Please design the rod of an oil damper with 100 mm of stroke. Measure from the face against which the piston's stack is clamped.

- Toward the piston: a 13.3 mm stack of washers, thin valve discs and piston, then an M8 nut 6.8 mm high. The discs have 8.1 mm bores and must be centred; the top washer has an 8.4 mm bore. The nut is tightened to 12 N m and must never come off.
- Toward the eye: the rod runs in a 12 mm guide bush and a rubber seal whose lips are 11.6 mm when free. Both are slipped on from the piston end.
- The eye is a steel tube, 25 mm outside, lying crosswise with its centre at 199.3 mm, joined for good.

Rebound pulls with 2.7 kN. Ice, grit and water reach the exposed length. We make 20,000 dampers a year.

C45 can be induction hardened where the rod runs, while both ends stay soft for forming and welding. The running length is ground, hard chromed against wear and rust, and polished for the seal.

An 8 mm stud, 21.3 mm long, takes stack and nut. Its thread stops inside the last washer, so the valve discs sit on plain shank. Tightening loads the thread to about 205 MPa; the 2.7 kN pull alone would give 74. Once the nut is tight, the tip is spread to 9.5 mm over it.

The clamping shoulder is 11.2 mm across and widens to full size over 1.5 mm. The seal's 11.6 mm lips therefore start on a slope instead of a sharp edge.

The other end is upset onto the eye by resistance butt welding, which leaves it shaped to the eye's curve so that its whole section bears. Chrome is masked from both ends, as it would spoil the weld.

CAD program (CadQuery, mm):

```python
"""Piston rod. Z runs from the stud's tip toward the eye, and the clamping face is at z = STUD_L, 21.3 mm."""

import cadquery as cq

CENTRES = 372
EYE_D = 25
TUBE_END_X = 208
RIM_T = 1.3
SADDLE_H = 3
ROD_D, ROD_PLAY = 12, 0.06  # 12 f7 once it is chromed
STUD_D = 8
SHOULDER_D = 11.2
SEAL_LEAD = 1.5
PEEN_D, PEEN_H = 9.5, 1.2  # the stud's tip, spread over the nut
SEAL_T = 2.5
GUIDE_H = 15
STOP_H = 16.5
PISTON_H = 19
SKIRT_H = 12
DISC_T = 0.2
REBOUND_STACK = 5
BUMP_STACK = 4
SHIM_T = 0.3
BUMP_SHIMS = 2
WASHER_T = 2
BACKING_T = 1.6
NUT_H = 6.8
SEAL_X = TUBE_END_X - RIM_T - SEAL_T
GUIDE_X = SEAL_X - GUIDE_H
SHOULDER_X = GUIDE_X - STOP_H
PISTON_X = SHOULDER_X - WASHER_T - BUMP_SHIMS * SHIM_T - BUMP_STACK * DISC_T - PISTON_H
BACKING_X = PISTON_X + SKIRT_H - REBOUND_STACK * DISC_T - SHIM_T
ROD_X = BACKING_X - BACKING_T - NUT_H - PEEN_H
STUD_L = SHOULDER_X - ROD_X
ROD_L = CENTRES - EYE_D / 2 - ROD_X


def saddle(height):
    """The eye's outside, across a piece that it meets at this height."""
    return cq.Workplane("YZ", origin=(0, 0, height + EYE_D / 2)).circle(EYE_D / 2).extrude(EYE_D, both=True)


def rod_shank():
    return [(STUD_D / 2, STUD_L), (SHOULDER_D / 2, STUD_L), ((ROD_D - ROD_PLAY) / 2, STUD_L + SEAL_LEAD)]


r, top = (ROD_D - ROD_PLAY) / 2, ROD_L + SADDLE_H
rod = (
    cq.Workplane("XZ")
    .polyline([(0, 0), (STUD_D / 2, 0), (PEEN_D / 2, PEEN_H / 2), (PEEN_D / 2, PEEN_H), (STUD_D / 2, PEEN_H), *rod_shank(), (r, top), (0, top)])
    .close()
    .revolve(360, (0, 0, 0), (0, 1, 0))
    .cut(saddle(ROD_L))
)

result = rod
```
